Pressing this collar with a finger frees a 6 mm air tube from a push-in port. The tube passes through it. All distances are measured from the inner end of the metal guide that it slides in, outward positive.

1. Guide bore: 8.8 mm from 0 to 2.2; 8.0 mm from 2.2 to 3.3; 9.3 mm from 3.3 to the guide's outer face at 5.7.
2. A spring claw lies just inside the guide, its outer face at -0.25. Six teeth lean inward to a 5.6 mm circle. The collar must spread them clear of the tube within a 1.5 mm stroke, and must not jam in them.
3. It goes in from outside by hand or press, stays in, and has a positive stop at the end of its stroke.
4. A fingertip must find and press it with a tube in place. It may stand out to 13.5.
5. Oil film on the hands is normal.
6. Volume: 20,000 a year.

The collar has to flex once to snap in, then slide for life, so it is moulded in acetal.

The nose is 7.8 mm outside and 6.2 mm inside, a 0.8 mm wall that clears the tube. Barbs of 8.6 mm must pass the guide's 8.0 mm land. Six slots, 1 mm wide and 5.2 mm long, make fingers that close far enough. Once through, the barbs catch by 0.3 mm a side.

The tip reaches 0.4 mm past the guide, with a cone at 30 degrees to the axis. That is too steep to wedge in the teeth.

At 4.8 mm the shank steps up to 9.1 mm. This step meets the guide's floor at 3.3 mm after 1.5 mm of travel, while the flange is still 0.6 mm clear of the guide. The flange is oval, 13.8 x 11.6 mm and crowned, so that a finger can reach it beside the tube.

The part in CadQuery (millimetres):

```python
"""Release collar A."""

import math
import cadquery as cq

PLAY, EDGE, ROOT_R = 0.2, 0.3, 0.2      # running play on a diameter; broken edge; inside corner of a moulding
LEAD_IN = 0.15
DRAFT = 0.06
TUBE_D = 6
TUBE_WAY = TUBE_D + PLAY
GUIDE_AT = 16.4
NOSE_D, NOSE_BORE, NOSE_REACH = 7.8, TUBE_WAY, 0.4
NOSE_TIP, NOSE_CONE, NOSE_ANGLE = 6.9, 7.4, 30                      # too steep to wedge in the teeth
CATCH_D, CATCH_AT, CATCH_LAND = 8.6, 2.2, 0.3
SLOTS, SLOT_W, SLOT_END = 6, 1, 4.8
COLLAR_MOUTH = 0.45
shank_d, flange, flange_at, flange_edge, collar_face = 9.1, (13.8, 11.6), 24.2, 1.5, 27

back, face, long = flange_at - GUIDE_AT, collar_face - GUIDE_AT, flange[0] / 2
bore, crown, tip = NOSE_BORE / 2, NOSE_BORE / 2 + COLLAR_MOUTH + LEAD_IN, (long + 0.1, back + flange_edge)

# oval, crowned flange
crowned = (
    cq.Workplane("XZ")
    .moveTo(0, back)
    .lineTo(0, face)
    .lineTo(crown, face)
    .radiusArc(tip, long)
    .lineTo(tip[0], back)
    .close()
    .revolve(360, (0, 0, 0), (0, 1, 0))
)
part = (
    cq.Workplane("XY", origin=(0, 0, back))
    .ellipse(long, flange[1] / 2)
    .extrude(face - back)
    .intersect(crowned)
    .faces("%EXTRUSION")
    .edges("not %LINE")
    .fillet(EDGE)
)

# from the flange to the nose, whose cone spreads the teeth and whose barb catches behind the guide
cone_l = (NOSE_CONE - NOSE_TIP) / 2 / math.tan(math.radians(NOSE_ANGLE))
collar_shank = (
    cq.Workplane("XZ")
    .polyline([
        (0, back), (shank_d / 2, back), (shank_d / 2, SLOT_END), (NOSE_D / 2, SLOT_END),
        (NOSE_D / 2, CATCH_AT), (CATCH_D / 2, CATCH_AT), (CATCH_D / 2, CATCH_AT - CATCH_LAND),
        (NOSE_CONE / 2, cone_l - NOSE_REACH), (NOSE_TIP / 2, -NOSE_REACH), (0, -NOSE_REACH),
    ])
    .close()
    .revolve(360, (0, 0, 0), (0, 1, 0))
)
part = (
    part.union(collar_shank)
    .edges("%CIRCLE")
    .edges(cq.selectors.NearestToPointSelector((0, 0, back)))
    .fillet(ROOT_R)
)

# way for the tube
tube_way = (
    cq.Workplane("XZ")
    .polyline([
        (0, -NOSE_REACH), (bore, -NOSE_REACH), (bore, SLOT_END), (bore + DRAFT, face - COLLAR_MOUTH),
        (bore + COLLAR_MOUTH, face), (0, face),
    ])
    .close()
    .revolve(360, (0, 0, 0), (0, 1, 0))
)

# slots let the nose close as it snaps in
slots = (
    cq.Workplane("XY", origin=(0, 0, -NOSE_REACH))
    .polarArray(NOSE_D / 2, 180 / SLOTS, 360, SLOTS)
    .rect(NOSE_D / 2, SLOT_W)
    .extrude(SLOT_END + NOSE_REACH)
)

result = part.cut(tube_way).cut(slots)
```
